A relief valve in a pool's suction line lets pool water in when the pump pulls too hard. This is its moving closure. The datum is the seat, with the adjusting cap 2 mm short of home; pool water arrives from above.

- Seat: a flat ring, 34 to 38 mm in diameter, facing down. The opening above it widens to 37 mm.
- Bore below the seat: 44.2 mm, down to a ledge 18 mm below, where it narrows to 41.8 mm.
- Spring: 31 mm outside, 26.6 mm inside, 45 mm free, 2.1 N/mm. Its foot stands 34 mm below the seat.
- The closure opens by at least 7 mm and then stops without crushing the spring.
- Closing force about 28 N at that setting.
- It stays centred and doesn't jam; water flows round it.
- Chlorinated water, outdoors. One per valve, 40,000 valves a year.

The closure is a flat disc of 38.4 mm, which covers the whole seat and still leaves a gap of about 3 mm to the bore for the water.

Four fins guide it. They reach 43.6 mm across, with 0.3 mm of play a side, and are 10 mm long. The ledge lies 18 mm down, so they land on it after 8 mm of opening, and the spring isn't the stop.

A collar 5.6 mm deep and at most 25.8 mm across enters the spring and centres it. The disc is 2.4 mm thick, so the spring is 31.6 mm long when shut: 13.4 mm × 2.1 N/mm = 28 N.

A hollow cone rises 20 mm above the disc into the opening and keeps the wall even there. I mould the poppet in ABS, gated on the cone's tip. All its faces draw along the axis, so the mould needs no side cores.

The model, in CadQuery:

```python
"""Valve poppet. z = 0 seals on the cap's seat; four fins guide it and let water past."""

import cadquery as cq

DRAFT = 0.6
WALL = 2.4
POPPET_FIN = 10


poppet = (
    cq.Workplane("XZ")
    .polyline([(0, 20), (5, 20), (12, 0), (19.2, 0), (19.2, -WALL), (12.9, -WALL), (12.7, -8), (11, -8), (10.6, -WALL), (3.5, 18), (0, 18)])
    .close()
    .revolve(360, (0, 0, 0), (0, 1, 0))
)

# "YX" faces down, so the fins narrow from z = 0 toward their lower ends
fins = (
    cq.Workplane("YX")
    .polarArray((17.5 + 21.8) / 2, 45, 360, 4)
    .rect(21.8 - 17.5, 2)
    .extrude(POPPET_FIN, taper=DRAFT)
)

result = poppet.union(fins)
```
